A robot's hand slides under a closed wafer pod and lifts it; 120 a year, for cleanroom use. From the front of its upright (y = 0, the pod toward -y), three pod pins with 8 mm shanks stand at (±92, -116) and (0, -276). The wrist is at (0, 234): a 35 mm spigot and eight M4 screws on 45 mm, under a cap with three M3 screws on 62 mm. The upright takes M5 screws at x = 0 and ±60, y = 5, and 4 mm dowels at x = ±44 in the same row; two braces take M4 screws at x = ±93, y = 72 and 130. The hand must rise between a shelf's 12 mm pins at (±115, -100) and (0, -300). Seating switches, 28 x 12 x 8 mm, sit at (±80.5, -98), and laser heads 23 mm wide at y = -150 on both sides, within x = ±106. Their leads must run under cover to the upright. A block on the left edge, held by M3 screws at y = -79 and -65, carries the tip of an optical fibre at (-120, -72); the fibre joins the leads on that side. The pod weighs up to 88 N, and the wrist carries 55 N m in all.

One flat plate gives pins and wrist a common reference, so the hand is milled from 12 mm 6061, with the seats of wrist and pins cut in one set-up.

The shelf's pins set the outline. The plate is 212 mm wide, 3 mm clear of them on each side, and its nose ends 6 mm before the front one. Ahead of y = -130 it narrows to 150 mm, which leaves room for the laser heads.

The 12 mm let screw heads sink flush and leave 5 mm over the lead channels, which are 10 mm wide and 7 mm deep in the underside. They end in slots through the plate behind the upright. A window between the pins saves weight.

The wrist's bore is the weakest place. Some 70 mm of width remain there: 55,000 / (70 x 12² / 6) = 33 MPa.

The model, in FreeCAD:

```python
"""Hand."""

import math
import FreeCAD as App
import Part
from FreeCAD import Vector


def polar(radius, angle, centre=(0, 0)):
    return (centre[0] + radius * math.cos(math.radians(angle)), centre[1] + radius * math.sin(math.radians(angle)))


def ring(diameter, count, start=0, centre=(0, 0)):
    return [polar(diameter / 2, start + 360 * k / count, centre) for k in range(count)]


def grid(firsts, seconds):
    return [(a, b) for a in firsts for b in seconds]


def both(half, middle=0):
    return (middle - half, middle + half)


PITCH = {3: 0.5, 4: 0.7, 5: 0.8, 6: 1, 8: 1.25, 12: 1.75}
CLEARANCE = {3: 3.4, 4: 4.5, 5: 5.5, 6: 6.6, 8: 9}
COUNTERBORE = {3: 6.5, 4: 8, 5: 9.5, 6: 11}
SUNK_IN = {3: 4, 4: 4.5, 5: 5.5, 6: 6.5}
TIGHT = -0.02
WRIST_BEARING = dict(bore=35, inner=ring(45, 8))
LINK, FOLD = 190, 38  # length of each of the robot arm's two links, and the degrees that it is swung back from square to the reach: they place the wrist
ELBOW_AT = polar(LINK, 180 - FOLD)
WRIST_Y = 2 * ELBOW_AT[1]
WRIST_CAP_SCREWS = ring(62, 3, 30)
HAND_T = 12
POD_Y = -180
POD_PINS = [(-92, POD_Y + 64), (92, POD_Y + 64), (0, POD_Y - 96)]  # SEMI E57 secondary pins; shelves use the primary ones
PIN_SHANK = (8, 6)
HAND_SIDE = [(30, -288), (75, -172), (75, -130), (106, -130), (106, 152), (36, WRIST_Y + 42)]  # it rises between a shelf's pins
HAND_WINDOW = [(-14, -240), (14, -240), (50, -140), (50, -40), (-50, -40), (-50, -140)]
UPRIGHT_T = 10
UPRIGHT_FOOT_XS, UPRIGHT_DOWELS = (-60, 0, 60), grid(both(44), [UPRIGHT_T / 2])
CHEEK_X = 93
CHEEK_FOOT_YS = (72, 130)
CHANNEL_XS, CHANNEL_W, CHANNEL_DEPTH, CHANNEL_YS, CHANNEL_PORT = both(80.5), 10, 7, (-136, 60), 44  # for the leads, in the hand's underside
CHANNEL_COVER, CHANNEL_COVER_Y = (13, 190, 0.5), -33
SEAT_SWITCH = (28, 12, 8)
SEAT_SWITCHES = grid(CHANNEL_XS, [-98])
SEAT_SWITCH_HOLES = grid(both(10), [0])
SEAT_SWITCH_SCREWS = [(x + a, y + b) for x, y in SEAT_SWITCHES for a, b in SEAT_SWITCH_HOLES]
LASER_Y = -150
LASER_Z = -8
LASER_HOLES = both(10)
LASER_SCREWS = [(LASER_Y + y, LASER_Z) for y in LASER_HOLES]
FIBRE_BLOCK, FIBRE_Y, FIBRE_HOLES = (28, 26, HAND_T), -72, both(7)
FIBRE_X = -HAND_SIDE[3][0] - FIBRE_BLOCK[0] / 2
FIBRE_GROOVE = (4, 3)


# Places for holes: where each starts and which way it goes
def top(z, points):
    return [(Vector(x, y, z), Vector(0, 0, -1)) for x, y in points]


def under(z, points):
    return [(Vector(x, y, z), Vector(0, 0, 1)) for x, y in points]


def left(x, points):
    return [(Vector(x, y, z), Vector(1, 0, 0)) for y, z in points]


def right(x, points):
    return [(Vector(x, y, z), Vector(-1, 0, 0)) for y, z in points]


def shifted(points, by):
    return [(a + by[0], b + by[1]) for a, b in points]


def drill(part, places, d, depth):
    return part.cut([Part.makeCylinder(d / 2, depth, at, way) for at, way in places])


def tap(part, places, m, depth, blind=True):
    part = drill(part, places, m, depth)
    if blind:
        part = drill(part, places, round(m - PITCH[m], 1), depth + 3 * PITCH[m])
    return part


def ream(part, places, d, depth):
    return drill(part, places, d, depth)


def clear(part, places, m, depth, sunk=0):
    """Clearance holes, counterbored so deep if sunk."""
    part = drill(part, places, CLEARANCE[m], depth)
    if sunk:
        part = drill(part, places, COUNTERBORE[m], sunk)
    return part


def countersink(part, places, m, depth):
    part = drill(part, places, CLEARANCE[m], depth)
    return part.cut([Part.makeCone(1.12 * m, m / 2, 0.62 * m, at, way) for at, way in places])


def outline(points, radius, z, height):
    """A polygon's prism, standing on z, with its corners rounded."""
    corners = [Vector(x, y, z) for x, y in points]
    prism = Part.Face(Part.makePolygon(corners + corners[:1])).extrude(Vector(0, 0, height))
    uprights = [e for e in prism.Edges if abs(e.CenterOfMass.z - z - height / 2) < 1e-6]
    return prism.makeFillet(radius, uprights)


def rounded(width, height, radius, at, z, depth):
    (x1, x2), (y1, y2) = both(width / 2, at[0]), both(height / 2, at[1])
    return outline([(x1, y1), (x2, y1), (x2, y2), (x1, y2)], radius, z, depth)


def slot(x, start, end, width, z, depth):
    """A slot along y, from start to end over its round ends."""
    r = width / 2
    a, b = Vector(x + r, start + r, z), Vector(x + r, end - r, z)
    c, d = Vector(x - r, end - r, z), Vector(x - r, start + r, z)
    edges = [
        Part.LineSegment(a, b).toShape(),
        Part.Arc(b, Vector(x, end, z), c).toShape(),
        Part.LineSegment(c, d).toShape(),
        Part.Arc(d, Vector(x, start, z), a).toShape(),
    ]
    return Part.Face(Part.Wire(edges)).extrude(Vector(0, 0, depth))


def fibre_groove(z):
    """A quarter turn from the fibre's tip into the left channel."""
    radius = CHANNEL_XS[0] - FIBRE_X
    y1, y2 = both(FIBRE_GROOVE[0] / 2, FIBRE_Y)
    corners = [Vector(FIBRE_X, y, h) for y, h in [(y1, z), (y2, z), (y2, z + FIBRE_GROOVE[1]), (y1, z + FIBRE_GROOVE[1])]]
    section = Part.Face(Part.makePolygon(corners + corners[:1]))
    return section.revolve(Vector(FIBRE_X, FIBRE_Y + radius, z), Vector(0, 0, 1), 90)


inner, outer, (start, end), underside = HAND_SIDE[1][0], HAND_SIDE[3][0], CHANNEL_YS, -HAND_T
hand = outline(HAND_SIDE + [(-x, y) for x, y in HAND_SIDE[::-1]], 3.5, underside, HAND_T)
hand = hand.cut(outline(HAND_WINDOW, 10, underside, HAND_T))
hand = drill(hand, top(0, POD_PINS), PIN_SHANK[0], PIN_SHANK[1] + 0.5)
hand = ream(hand, top(0, UPRIGHT_DOWELS), 4 + TIGHT, 8)
hand = tap(hand, top(0, shifted(WRIST_CAP_SCREWS, (0, WRIST_Y))), 3, 7)
hand = countersink(hand, under(underside, POD_PINS), 4, HAND_T)
hand = drill(hand, top(0, [(0, WRIST_Y)]), WRIST_BEARING["bore"], HAND_T)
hand = clear(hand, top(0, shifted(WRIST_BEARING["inner"], (0, WRIST_Y))), 4, HAND_T, sunk=SUNK_IN[4])
hand = clear(hand, under(underside, grid(UPRIGHT_FOOT_XS, [UPRIGHT_T / 2])), 5, HAND_T, sunk=SUNK_IN[5])
hand = clear(hand, under(underside, grid(both(CHEEK_X), CHEEK_FOOT_YS)), 4, HAND_T, sunk=SUNK_IN[4])
hand = tap(hand, left(-inner, LASER_SCREWS) + right(inner, LASER_SCREWS), 3, 9)
hand = tap(hand, left(-outer, [(FIBRE_Y + y, -HAND_T / 2) for y in FIBRE_HOLES]), 3, 7)
hand = hand.cut([slot(x, start, end, CHANNEL_W, underside, CHANNEL_DEPTH) for x in CHANNEL_XS])
hand = hand.cut([slot(x, end - CHANNEL_PORT, end, CHANNEL_W, underside, HAND_T) for x in CHANNEL_XS])
hand = hand.cut(fibre_groove(underside))
for x, y in SEAT_SWITCHES:
    hand = hand.cut(rounded(CHANNEL_COVER[0] + 0.5, CHANNEL_COVER[1] + 10.5, 3.2, (x, CHANNEL_COVER_Y - 5), underside, CHANNEL_COVER[2]))
    hand = hand.cut(rounded(SEAT_SWITCH[0] + 0.4, SEAT_SWITCH[1] + 0.4, 3.2, (x, y), -SEAT_SWITCH[2], SEAT_SWITCH[2]))
hand = tap(hand, under(underside, SEAT_SWITCH_SCREWS), 3, HAND_T, blind=False)

result = hand.removeSplitter()
Part.show(result)
```
